Inside a welding torch a live brass conductor must be kept apart from the dead metal body round it. Measured from the body's cable end, the body's bore is 24 mm up to 132 mm, then 27 mm up to its nose at 157 mm. The conductor is 19.9 mm thick from 5 to 135 mm, then 23.9 mm up to 147 mm. A live ferrule of 23.5 mm follows it to 162 mm, where an insulating bush begins. A nut on the body presses ferrule and conductor toward the cable end, and the part must pass that force to the body. Welding voltage is about 100 V at most, and the torch gets warm. The shop makes 500 a year.

The part has to insulate, stand warmth and take steady pressure without creeping away, so it is phenolic laminate, turned from rod in two chuckings.

It is a stepped sleeve. Outside it measures 23.9 and 26.9 mm, inside 20 and 24 mm, which leaves 0.05 mm or so on each side for adhesive. The walls are 1.95 and 1.45 mm.

The outer step lies at 132 mm and the inner one at 135 mm. Between them stands a 3 mm shoulder that carries the nut's force from conductor to body. It is sheared over π × 24 × 3 = 226 mm², so each kilonewton costs 4.4 MPa. The sleeve runs 4 mm past the body's nose to lengthen the path along the surface, and stops 1 mm short of the bush.

The part in build123d (millimetres):

```python
"""Body insulator. The body's cable end lies at z = 195, and z rises toward its nose."""

from collections import namedtuple
from build123d import *

def steps(z, *lengths):
    """The (diameter, z) corners of a turned face from z on; each length is (diameter, to z) or, for a taper, (diameter, to z, end diameter)."""
    corners = []
    for d, to, *end in lengths:
        corners += [(d, z), (end[0] if end else d, to)]
        z = to
    return list(dict.fromkeys(corners))


LEAD_IN = 0.5
Round = namedtuple("Round", "outside inside", defaults=(None,))
BODY_TOP = 195
BODY_INSULATOR = Round(steps(BODY_TOP, (23.9, 327), (26.9, 356)), steps(BODY_TOP, (20, 330), (24, 356)))


def polygon(points, plane=Plane.XZ):
    with BuildSketch(plane) as sketch:
        with BuildLine():
            Polyline(*points, close=True)
        make_face()
    return sketch.sketch


def half_section(shape):
    """The (radius, z) corners of a turned piece, with a lead-in on each square outer corner."""
    (_, low), (_, high), inside = shape.outside[0], shape.outside[-1], shape.inside or []
    if not inside:
        inside = [(0, low), (0, high)]
    elif inside[0][1] > low:
        inside = [(0, low), (0, inside[0][1]), *inside]
    elif inside[-1][1] < high:
        inside = [*inside, (0, inside[-1][1]), (0, high)]
    corners, points = [Vector(d / 2, z) for d, z in shape.outside + inside[::-1]], []
    for a, b, c in zip(corners[-1:] + corners, corners, corners[1:] + corners[:1]):
        come, go = b - a, c - b
        size = round(min(LEAD_IN, 0.3 * come.length, 0.3 * go.length, max(0, b.X - 2) / 4), 1)
        if size and come.normalized().cross(go.normalized()).Z > 0.99999:
            points += [b - come.normalized() * size, b + go.normalized() * size]
        else:
            points.append(b)
    return [(p.X, p.Y) for p in points]


with BuildPart() as sleeve:
    revolve(polygon(half_section(BODY_INSULATOR)), Axis.Z)

result = sleeve.part
```
